- Lower leg and foot of a small indoor walking robot. It carries the knee servo.
- Origin at the knee axis, y up the leg. The servo's case is 40 x 20 mm, from y = -10 to 30. Its ears lie against one face, with holes on 48 x 10 mm centred at (0, 10).
- The foot should meet the floor about 100 mm below the axis, close to the leg's centre line, at leg angles that change through each step.
- When the knee folds, the top passes the hip: above the axis, stay within 43 mm of it.
- Foot load: 8 N along the leg in walking, and 8 N sideways, square to the servo's mounting face, in a snag.
- Used on left and right legs; 1,200 a year at a low price.

The sideways snag sets the strength, because it bends the piece across its thin direction. I use 4.5 mm acrylic, laser cut, and turn it over for the other leg.

A 41 x 20.5 mm opening takes the servo, with 3.4 mm holes for its ears. The head is 26 to 29 mm wide, which leaves walls down to about 2.8 mm beside the opening. At its lower end the two walls total some 7.7 mm, and 8 N at 91 mm gives 28 MPa. Acrylic stands about 70 for a short time. The rounded top corners reach 39.7 mm from the axis, so the head passes the hip.

Below the servo the moment falls off towards the foot, so the outline tapers and a long slot lightens it. At the top of that slot the stress is about 25 MPa. The tip is a 2 mm radius, which rolls on the floor as the leg's angle changes.

The part in OpenSCAD (millimetres):

```openscad
// Shin. Carries the knee servo in its head, and runs out in a bare tip.

$fn = 96;

SHEET = 4.5;
M3 = 3;
M3_CLEAR = 3.4;
CASE_L = 40;
SHAFT_FROM_END = 10;
CASE_MID = CASE_L / 2 - SHAFT_FROM_END;
EAR_PITCH_L = 48;
EAR_PITCH_W = 10;
// cut-out for a standard servo
SEAT_L = 41;
SEAT_W = 20.5;
SEAT_CORNER = 1;
SHIN = 140;
SHIN_TOP = CASE_MID + EAR_PITCH_L / 2 + 1.5 * M3;
SHIN_HEAD = 26;
SHIN_CORNER = 4;
TIP_R = 2;
TIP = [-2, SHIN_TOP - SHIN + TIP_R];
// where the two edges run into the round tip
TIP_FROM = -18;
TIP_TO = 175;
SHIN_CALF = [15.3, 0];  // the outer edge is one arc through this point
SHIN_INNER = [[-13.8, 15], [-13.2, -8], [-10.5, -22], [-4, -52]];  // the inner edge is a chain of tangent arcs
SHIN_SLOT_OUTER = [[10.8, -20], [8.1, -45], [4, -68]];
SHIN_SLOT_INNER = [[-7.2, -20], [-1.4, -45], [0.8, -68]];
SHIN_SLOT_CORNER = 2;

function polar(radius, angle) = radius * [cos(angle), sin(angle)];

function heading(v) = atan2(v[1], v[0]);

// Angle wrapped to -180..180
function wrap(angle) = (angle + 540) % 360 - 180;

// Heading at a of the arc from a through b to c
function start_heading(a, b, c) =
    heading(c - a) - wrap(heading(c - b) - heading(b - a));

// Arc from p to q that turns by 2 * half, without its end point
function arc(p, q, half) = [
    for (i = [0 : $fn - 1])
        let (part = half * i / $fn)
        p + polar(norm(q - p) * sin(part) / sin(half), heading(q - p) - half + part)
];

// Chain of tangent arcs through the points, leaving the first one along a heading
function tangent_arcs(points, from, i = 0) =
    i >= len(points) - 1 ? [] :
    let (
        chord = heading(points[i + 1] - points[i]),
        half = wrap(chord - from)
    )
    concat(arc(points[i], points[i + 1], half),
           tangent_arcs(points, chord + half, i + 1));

function three_point_arc(a, b, c) = tangent_arcs([a, c], start_heading(a, b, c));

// Rounds the corners at the top edge only
module round_top(top, r) {
    offset(r = r) offset(delta = -r) children();
    difference() {
        children();
        translate([-SHIN, top - 2 * r]) square(2 * SHIN);
    }
}

// Cut-out and 48 x 10 holes for a standard servo, its shaft at the origin and its case along +y.
module servo_seat() {
    translate([0, CASE_MID]) {
        offset(r = SEAT_CORNER)
            square([SEAT_W - 2 * SEAT_CORNER, SEAT_L - 2 * SEAT_CORNER], center = true);
        for (x = [-1, 1], y = [-1, 1])
            translate([x * EAR_PITCH_W / 2, y * EAR_PITCH_L / 2])
                circle(d = M3_CLEAR);
    }
}

outer_top = [SHIN_HEAD / 2, SHIN_TOP];
inner_top = [-SHIN_HEAD / 2, SHIN_TOP];
outer_tip = TIP + polar(TIP_R, TIP_FROM);
inner_tip = TIP + polar(TIP_R, TIP_TO);

module outline() {
    polygon(concat(
        tangent_arcs(
            [inner_top, SHIN_INNER[1], SHIN_INNER[2], SHIN_INNER[3], inner_tip],
            start_heading(inner_top, SHIN_INNER[0], SHIN_INNER[1])),
        three_point_arc(inner_tip, TIP + polar(TIP_R, -90), outer_tip),
        three_point_arc(outer_tip, SHIN_CALF, outer_top),
        [outer_top]
    ));
}

module slot() {
    polygon(concat(
        tangent_arcs(
            [SHIN_SLOT_INNER[0], SHIN_SLOT_INNER[2], SHIN_SLOT_OUTER[2]],
            start_heading(SHIN_SLOT_INNER[0], SHIN_SLOT_INNER[1], SHIN_SLOT_INNER[2])),
        three_point_arc(SHIN_SLOT_OUTER[2], SHIN_SLOT_OUTER[1], SHIN_SLOT_OUTER[0]),
        [SHIN_SLOT_OUTER[0]]
    ));
}

linear_extrude(height = SHEET, center = true)
    difference() {
        round_top(SHIN_TOP, SHIN_CORNER) outline();
        servo_seat();
        round_top(SHIN_SLOT_OUTER[0][1], SHIN_SLOT_CORNER) slot();
    }
```
